A drone's wings plug onto its body by steel pins, and each pin needs a hard seat in the wooden end ribs. That seat is your part. Six go into an aircraft, so 360 a year.

The pin is 7.95 mm in diameter. Its nose tapers over 8 mm to a 2 mm tip. The ribs are 9 mm plywood, bored to suit you, and stand 0.4 mm apart when the wing is on; two seats should meet face to face in the middle of that gap. There are 25 mm free behind each rib. In four of the six places the pin is bonded in; in the other two it slides, and must find its way in while two people hold a 1.5 kg wing in a field.

In a hard landing the wing's twist puts about 500 N across a pin. Nothing may work loose towards the gap. Expect rain and grit.

Plywood alone would wear oval under a pin that slides in and out, so each rib gets a bush, turned from 6061-T6 bar.

The front part is a plain spigot of 11 mm, 9.2 long: the rib's 9 mm plus half the gap. Under 500 N it presses on the plywood with 500 / (11 × 9) = 5 MPa. Behind the rib the bush widens to 14 mm, so a pull towards the gap comes against a shoulder and not only on glue. The whole length is 18 mm, well inside the room behind.

The bore is reamed to 8 mm right through, which leaves the pin 0.05 mm and lets its nose pass. A 90 degree countersink opens the mouth to 9.8 mm. With the pin's 2 mm tip, that catches a wing held almost 4 mm off line. Both outer ends have 0.3 mm chamfers. The same bush serves for sliding and for bonded pins.

CAD program (CadQuery, mm):

```python
"""Pin bush."""

import cadquery as cq

SEAM = 0.4
ROOT_PLY = 9
PIN_D = 8
BUSH_D = 11
BUSH_SPIGOT = ROOT_PLY + SEAM / 2
BUSH_CHAMFER = 0.3
BUSH_MOUTH = 9.8
PIN_BUSH = (14, 18)


def bush(d, length):
    """Its spigot is potted in a rib, and its mouth leads the pin in."""
    return (
        cq.Workplane("XY")
        .circle(BUSH_D / 2)
        .extrude(BUSH_SPIGOT)
        .faces(">Z")
        .workplane()
        .circle(d / 2)
        .extrude(length - BUSH_SPIGOT)
        .faces("<Z or >Z")
        .edges()
        .chamfer(BUSH_CHAMFER)
        .faces("<Z")
        .workplane()
        .cskHole(PIN_D, BUSH_MOUTH, 90)
    )


result = bush(*PIN_BUSH)
```
